Close the front of a laser marker's head and carry its two push buttons, which fit the round 16 mm hole of IEC 60947-5-1, reach 11 mm behind the panel's front and have nuts 20.8 mm across corners. The head is 112 mm wide and 98.5 mm high; its front edge stands upright for 30 mm, then leans back 20° over a knee of 4 mm radius, and its upper corners have a 14 mm radius. M3 threads wait 50 mm either side of the middle, 4.5 mm above the underside and 60.3 mm up the slope from the knee; behind the slope a rib leaves an opening 85 mm wide that ends 66.8 mm up, and a motor cap, its top 58 mm above the head's underside, stands 11.5 mm behind the upright part, on each of the 1,000 heads a year.

The plate follows an edge with one knee, so a single 20° bend in 2 mm 5052-H32 sheet does it. It is laser-cut, bent, tumbled and anodised. The inside radius is 4 mm, to lie on the cover's knee.

The two 16.2 mm button holes are 24 mm either side of the middle and 53 mm up the slope. That place is limited from both sides. The nuts end 53 + 10.4 = 63.4 mm up, 3.4 mm short of the rib. Lower down, the buttons' backs would come towards the motor cap; here they stay over 10 mm above it.

Four 3.4 mm holes take the M3 screws. The top edge stops 0.4 mm short of the full slope. As the edge is cut square and the plate leans, its outer corner would otherwise stand 2 × sin 20° = 0.7 mm above the cover; now it is 0.3 mm. The upper corners have a radius of 14.5 mm.

The model, in FreeCAD:

```python
"""Front plate."""

import math
import FreeCAD as App
import Part
from FreeCAD import Vector

UP = Vector(0, 0, 1)
FRONT = Vector(0, -1, 0)
RIGHT = Vector(1, 0, 0)
SIDES = (1, -1)
CLEAR = {1.6: 1.8, 2: 2.4, 2.5: 2.9, 3: 3.4, 4: 4.5, 5: 5.5}  # ISO 273 medium
HEAD_W = 112
HEAD_H = 98.5
HEAD_FRONT = -20
HEAD_R = 14
HEAD_LOW_R = 2.5
COVER_T = 1.5
END_T = 2
KNEE, LEAN, KNEE_R = 30, 20, 4  # the front stands upright to the knee, then leans back
END_SCREW_X, END_SCREW_Z, END_SCREW_DROP = 50, 4.5, 11
PANEL_HOLE = 16.2
BUTTON_X, BUTTON_UP = 24, 53  # up the slope from the knee
SLOPE = App.Placement(Vector(0, HEAD_FRONT + END_T, KNEE), App.Rotation(RIGHT, 90 - LEAN))  # the front plate's inner face
SLOPE_L = (HEAD_H - KNEE) / math.cos(math.radians(LEAN))
SLOPE_RIB = (HEAD_H - COVER_T - KNEE) / math.cos(math.radians(LEAN))


def drill(shape, points, face, d, depth):
    """Holes at points on a face that looks along face."""
    return shape.cut([Part.makeCylinder(d / 2, depth, p, -face) for p in points])


tangent = KNEE_R * math.tan(math.radians(LEAN / 2))
left = -HEAD_W / 2
top = SLOPE_L - 0.4


def knee_middle(r):
    """The middle of the knee's arc of radius r."""
    half = math.radians(LEAN / 2)
    return Vector(left, HEAD_FRONT + END_T + KNEE_R - r * math.cos(half), KNEE - tangent + r * math.sin(half))


# the side profile, up the inner face and down the outer one
inner_foot = Vector(left, HEAD_FRONT + END_T, 0)
inner_low = Vector(left, HEAD_FRONT + END_T, KNEE - tangent)
inner_high = SLOPE.multVec(Vector(left, tangent, 0))
inner_top = SLOPE.multVec(Vector(left, top, 0))
outer_top = SLOPE.multVec(Vector(left, top, END_T))
outer_high = SLOPE.multVec(Vector(left, tangent, END_T))
outer_low = Vector(left, HEAD_FRONT, KNEE - tangent)
outer_foot = Vector(left, HEAD_FRONT, 0)
profile = Part.Wire([
    Part.LineSegment(inner_foot, inner_low).toShape(),
    Part.Arc(inner_low, knee_middle(KNEE_R), inner_high).toShape(),
    Part.LineSegment(inner_high, inner_top).toShape(),
    Part.LineSegment(inner_top, outer_top).toShape(),
    Part.LineSegment(outer_top, outer_high).toShape(),
    Part.Arc(outer_high, knee_middle(KNEE_R + END_T), outer_low).toShape(),
    Part.LineSegment(outer_low, outer_foot).toShape(),
    Part.LineSegment(outer_foot, inner_foot).toShape(),
])
plate = Part.Face(profile).extrude(RIGHT * HEAD_W)

# the corners, bottom and top
corners = [e for e in plate.Edges
           if abs(e.Length - END_T) < 1e-4 and abs(abs(e.CenterOfMass.x) - HEAD_W / 2) < 1e-4]
plate = plate.makeFillet(HEAD_LOW_R, [e for e in corners if e.CenterOfMass.z < KNEE])
corners = [e for e in plate.Edges
           if abs(e.Length - END_T) < 1e-4 and abs(abs(e.CenterOfMass.x) - HEAD_W / 2) < 1e-4]
plate = plate.makeFillet(HEAD_R + 0.5, [e for e in corners if e.CenterOfMass.z > KNEE])

slope_out = SLOPE.Rotation.multVec(UP)
buttons = [SLOPE.multVec(Vector(s * BUTTON_X, BUTTON_UP, END_T)) for s in SIDES]
plate = drill(plate, buttons, slope_out, PANEL_HOLE, END_T)  # IEC 60947-5-1, size 16
screws = [SLOPE.multVec(Vector(s * END_SCREW_X, SLOPE_RIB - END_SCREW_DROP, END_T)) for s in SIDES]
plate = drill(plate, screws, slope_out, CLEAR[3], END_T)
plate = drill(plate, [Vector(s * END_SCREW_X, HEAD_FRONT, END_SCREW_Z) for s in SIDES], FRONT, CLEAR[3], END_T)

result = plate
Part.show(result)
```
